Each leg of a walking robot for patients is clamped to a cross-beam by two rows of two M5 screws and can be shifted 70 mm sideways; behind the beam, this part takes the two screws of one row, 42 mm apart, whose tips reach 5.5 mm past the floor of a groove 10.4 mm wide, 8 mm deep and 129.5 mm long. Counted from the groove's inner end, the inner screw travels from 9 to 79 mm, and a cover hides most of the groove after assembly. At the hip's peak torque each screw pulls with 1.1 kN, clinic staff loosen the screws for new patients, and 240 pieces are needed a year.

Little of the groove can be reached once the cover is on, so the part must not turn or drop out of line when the screws are loosened. One bar for both screws does that better than two loose nuts: at 10 mm wide it has 0.2 mm of play on each side of the groove.

It is laser-cut from 5 mm stainless 304 and tapped M5 at 42 mm pitch. Steel suits threads that are worked so often, with grease against galling. Five millimetres of thread carry 1,100 N / (π × 5 × 5 × 0.5) = 28 MPa from the hip, and the screw tips stand out by 0.5 mm, well short of the cover.

The bar ends 6 mm beyond each screw, 54 mm in all. That leaves 3 mm at the groove's inner end and 2.5 at the outer one. The corners are rounded to 3 mm.

CAD program (build123d, mm):

```python
"""Nut bar."""

import math
from functools import cache
from build123d import *

NUT_W = 10
NUT_T = 5
NUT_END = 6
BLOCK_FIX = (46, 88)
CUT = Mode.SUBTRACT


def closed(edges):
    face = Face(Wire(edges))
    return face if face.normal_at().Z > 0 else -face


def outline(*corners):
    """A face from corners (x, y) or (x, y, radius)."""
    turns, edges = [], []
    for k, corner in enumerate(corners):
        here, radius = Vector(corner[:2]), corner[2] if len(corner) > 2 else 0
        back, on = ((Vector(c[:2]) - here).normalized() for c in (corners[k - 1], corners[(k + 1) % len(corners)]))
        half = math.radians(back.get_angle(on)) / 2
        run = radius / math.tan(half)
        turns.append((here + back * run, here + on * run))
        if radius:
            edges.append(Edge.make_three_point_arc(turns[-1][0], here + (back + on).normalized() * (radius / math.sin(half) - radius), turns[-1][1]))
    edges += [Edge.make_line(a[1], b[0]) for a, b in zip(turns, turns[1:] + turns[:1]) if (a[1] - b[0]).length > 1e-6]
    return closed(edges)


def panel(x0, x1, y0, y1, radius=0):
    return outline((x0, y0, radius), (x1, y0, radius), (x1, y1, radius), (x0, y1, radius))


def slab(face, z0, z1, mode=Mode.ADD, on=Plane.XY):
    """Extrudes a sketch between two heights over a plane."""
    extrude(on.offset(z0) * face, amount=z1 - z0, dir=on.z_dir, mode=mode)


def rounds(d, spots, z0, z1, mode=Mode.ADD, on=Plane.XY):
    with Locations(*[on.location * Pos(x, y, (z0 + z1) / 2) for x, y in spots]):
        Cylinder(d / 2, abs(z1 - z0), mode=mode)


def holes(d, spots, z0, z1, on=Plane.XY):
    rounds(d, spots, z0, z1, CUT, on)


@cache
def make_nut_bar():
    """Takes the two screws of one row behind the beam. X runs along the groove from midway between the screws, and Z up from the groove's floor."""
    half = (BLOCK_FIX[1] - BLOCK_FIX[0]) / 2
    with BuildPart() as part:
        slab(panel(-half - NUT_END, half + NUT_END, -NUT_W / 2, NUT_W / 2, 3), 0, NUT_T)
        holes(5, [(-half, 0), (half, 0)], 0, NUT_T)
    return part.part


result = make_nut_bar()
```
